When a short circuit occurs, a coil in the breaker pole draws this moving part 3.6 mm up to a fixed steel core, and a plastic striker riding on it hits the latch. It slides in a plastic tube whose bore narrows from 5.5 mm to 5.1 mm at its closed floor, 19.6 mm below the core's face. A steel yoke leg surrounds the tube from 14.9 to 16.1 mm below that face, and flux must pass from it into the part over the whole stroke. The striker has a head 2.65 mm across and 1.5 mm thick, whose seat lies 10.1 mm below the core's face at rest. On the head stands a return spring 2.4 mm across, which is about 4 mm long when solid and pushes down with 1.2 N at rest. Part and core should meet face to face. The yearly need is 400,000, two for each breaker.

The part must carry flux, slide freely and hold both striker and spring. I cold-head it from soft C10C wire, extruding the cup backward, and plate it with zinc.

With 3.6 mm of stroke above it and the tube's floor at 19.6 mm, the length is 16 mm. When the plunger meets the core, its tail still reaches through almost the whole thickness of the yoke leg, so the pull does not fade on the way. The 5 mm diameter leaves 0.05 mm on each side at the narrow end of the bore, and a 0.3 mm chamfer eases the tail in.

The cup is 2.8 mm across and 6.5 mm deep. At the end of the stroke it must hold all of the striker's head and the spring: 6.5 - 1.5 = 5 mm remain for a spring that is solid at 4 mm. A cup shallower than 5.5 mm would stop the plunger short of the core. The wall round the cup is 1.1 mm thick and gives a 13.5 mm² ring face for the pull.

CAD program (CadQuery, mm):

```python
"""Plunger, Z up toward the core. Z = 0 is its upper ring face, 3.6 mm below the core's face at rest."""

import cadquery as cq

PLUNGER_D = 5
PLUNGER_L = 16
CUP_D = 2.8
CUP = 6.5

result = (
    cq.Workplane("XY")
    .circle(PLUNGER_D / 2)
    .extrude(-PLUNGER_L)
    .faces("<Z")
    .chamfer(0.3)
    .cut(cq.Workplane("XY").circle(CUP_D / 2).extrude(-CUP))
)
```
